A servo drives the moving blade of a stalk cutter through this crank. Heights are from the back of the fixed blade, positive toward the moving one.

- Fixed blade: hardened stainless, 2.4 mm thick, with a 30 mm bore round the servo's axis.
- Servo horn: face at −3 mm. Four M2.5 screw heads, 4.5 mm across and 2.5 mm high, stand on it on a 22 mm circle at 45°. The servo's shaft may take torque but no side load.
- Moving blade: from 2.4 to 4.8 mm, with a 6.2 mm slot for a hardened roller 6 mm across and 8 mm long. The roller circles at a radius of 9 mm.
- The notch round the crank, behind the blade, is 35 mm wide.
- Motion: 212° and back for each cut.
- Load: 6 Nm when jammed, which is 670 N at the roller in mid-stroke.
- Sap and water, close to food; 400 a year.

The side load must stay off the servo, so the crank is a disc that turns in the fixed blade itself. Bronze runs well on hardened steel, here with food-grade grease. All its faces are round, so it is turned and then drilled.

The journal is 29.95 mm. In a jam it presses on the bore with 670 / (30 × 1.9) = 12 MPa on average. The roller pushes 2.65 mm in front of the journal's middle, which adds about 6 × 670 × 2.65 / (30 × 1.9²) = 98 MPa at the journal's edges; the bronze bears that at a standstill. A 33 mm flange behind the blade keeps the crank from coming out forward. The front face lies 0.2 mm below the moving blade, and still 0.1 mm when the flange touches the fixed one.

The servo's screw heads stand in four 4.6 mm holes and drive the crank. Their play, and 0.4 mm between flange and horn, let the servo sit slightly off centre. Centred, each head pushes with 6 / (4 × 0.011) = 136 N. Off centre, one head can push alone, with 6 / 0.011 = 545 N, and the servo's shaft then takes as much from the side. So before the fixed blade is screwed down, it must be shifted until the crank has its full 0.1 mm of play on the heads; the blade's screw holes leave it 0.25 mm each way.

The roller is pressed into a 6 mm hole through the full 4.8 mm. A jam loads that hole with 23 MPa, and the roller's overhang adds about 110 MPa at its ends, which the bronze bears in mid-stroke. Toward either end of the stroke the crank comes square to the slot, and the roller's push grows: 32° before the end it is doubled, to 1330 N. The ends of the hole then bear about 270 MPa, which can squash them. Nearer the end the push grows without limit. No shape of the crank can bear that, so the designer of the servo's control is asked to hold it to 0.06 Nm for each degree left to the nearer end, 1.9 Nm at 32°, which keeps the push within 670 N. The cut is reckoned to take up to 1.8 Nm and is done 38° before the blade is shut, where 2.3 Nm is left. Over the last 3°, 0.2 Nm can stay on to move the crank, for there the roller shifts the blade by only about 0.01 mm. The centre has an 8 mm bore.

The part in CadQuery (millimetres):

```python
"""Shear crank. It turns in the fixed blade, on food-grade grease. The heads of the horn's screws stand in its holes and drive it, so the servo bears torque alone if the crank is centred on them."""

import cadquery as cq

EDGE = 0.3
HORN_PCD = 22
BLADE_T = 2.4
CRANK_R = 9
CRANK_PIN = (6, 8)
CRANK_D = 30
CRANK_BORE = 8
CRANK_FLANGE_D = 33
CRANK_Z = -2.6
CRANK_FLOAT = 0.2
PIVOT_PLAY = 0.05
DRIVING_HOLE = 4.6

CRANK_TOP = BLADE_T - CRANK_FLOAT

journal = CRANK_D - PIVOT_PLAY

piece = (
    cq.Workplane("XY", origin=(0, 0, CRANK_Z))
    .circle(CRANK_FLANGE_D / 2)
    .extrude(-CRANK_FLOAT / 2 - CRANK_Z)
    .union(
        cq.Workplane("XY", origin=(0, 0, CRANK_Z))
        .circle(journal / 2)
        .extrude(CRANK_TOP - CRANK_Z)
    )
    .faces(">Z")
    .workplane(origin=(0, 0, CRANK_TOP))
    .hole(CRANK_BORE)
    .faces("<Z or >Z")
    .edges()
    .chamfer(EDGE)
)

piece = (
    piece.faces(">Z")
    .workplane(origin=(0, 0, CRANK_TOP))
    .pushPoints([(CRANK_R, 0)])
    .hole(CRANK_PIN[0])
    .faces(">Z")
    .workplane(origin=(0, 0, CRANK_TOP))
    .polarArray(HORN_PCD / 2, 45, 360, 4)
    .hole(DRIVING_HOLE)
)

result = piece
```
